A toy robot's chest display needs a transparent cover that keeps fingers off it. Taking the display's spindle axis on the body's front face as datum, the flat field there is 66 mm wide and runs from 33 mm below to 42 mm above; it has four slots, 1.5 mm wide and 5.2 mm high, through a 1.5 mm wall, centred 30.85 mm to each side at 23.5 mm below and 29.5 mm above. The display panel is 57.5 mm wide and 66 mm high, centred 3.7 mm above the axis, and stands 3 mm off the body with a bearing 0.8 mm prouder on the axis; the toy is used indoors by children from three years, and 200,000 covers are needed a year.

The display must be seen clearly, so the cover is moulded in clear polystyrene in a polished tool. Polystyrene is brittle, and this is the piece most likely to crack in a fall.

The cover is a shallow box of 63 x 72 mm, 5.5 mm deep, with a 1.3 mm wall. That leaves 4.2 mm inside, 0.4 mm more than the bearing's 3.8 mm. At their foot the left and right walls stand 1.45 mm clear of the panel, the upper wall 2.7 mm and the lower wall 0.7 mm. Corners of 2 mm radius and a 1.6 mm rounding round the front leave no sharp edge for a child.

Four lugs, 5 mm wide, continue the side walls straight down into the body's slots. They are 2 mm long, so they pass the wall by 0.5 mm. They place the cover while its cement sets, and their chamfered ends find the slots. Nothing is undercut, so the mould needs no slides.

The part in FreeCAD (millimetres):

```python
"""Chest cover. z = 0 is the body's front face, z points forward and y upward; the origin is the cover's middle, 4.7 mm above the spindle axis.

COVER_Z and LUGS_Z are heights above the floor on which the toy stands; the spindle axis is at 108.
"""

import math

import FreeCAD as App
import Part
from FreeCAD import Vector

DRAFT = 1
LEAD_IN = 0.3
COVER_W, COVER_H, COVER_D, COVER_Z, COVER_R, COVER_WALL = 63, 72, 5.5, 112.7, 2, 1.3
LUG_W, LUG_L, LUGS_Z = 5, 2, (84.5, 137.5)


def rounded_rectangle(w, h, r, z):
    x, y = w / 2, h / 2
    up = Vector(0, 0, 1)
    return Part.Wire([
        Part.makeLine(Vector(x, r - y, z), Vector(x, y - r, z)),
        Part.makeCircle(r, Vector(x - r, y - r, z), up, 0, 90),
        Part.makeLine(Vector(x - r, y, z), Vector(r - x, y, z)),
        Part.makeCircle(r, Vector(r - x, y - r, z), up, 90, 180),
        Part.makeLine(Vector(-x, y - r, z), Vector(-x, r - y, z)),
        Part.makeCircle(r, Vector(r - x, r - y, z), up, 180, 270),
        Part.makeLine(Vector(r - x, -y, z), Vector(x - r, -y, z)),
        Part.makeCircle(r, Vector(x - r, r - y, z), up, 270, 360),
    ])


def cover_body(inset=0):
    w, h, r, d = COVER_W - 2 * inset, COVER_H - 2 * inset, COVER_R - inset, COVER_D - inset
    t = d * math.tan(math.radians(DRAFT))
    body = Part.makeLoft([rounded_rectangle(w, h, r, 0), rounded_rectangle(w - 2 * t, h - 2 * t, r - t, d)], True, True)
    return body.makeFillet(1.6 - inset, [e for e in body.Edges if e.CenterOfMass.z > d - 0.01])


part = cover_body().cut(cover_body(COVER_WALL))
lugs = [
    Part.makeBox(COVER_WALL, LUG_W, LUG_L, Vector(s * (COVER_W - COVER_WALL) / 2 - COVER_WALL / 2, z - COVER_Z - LUG_W / 2, -LUG_L))
    for s in (1, -1) for z in LUGS_Z
]
part = part.multiFuse(lugs).removeSplitter()
part = part.makeChamfer(LEAD_IN / 2, [e for e in part.Edges if e.CenterOfMass.z < -LUG_L + 0.01])

result = part
Part.show(result)
```
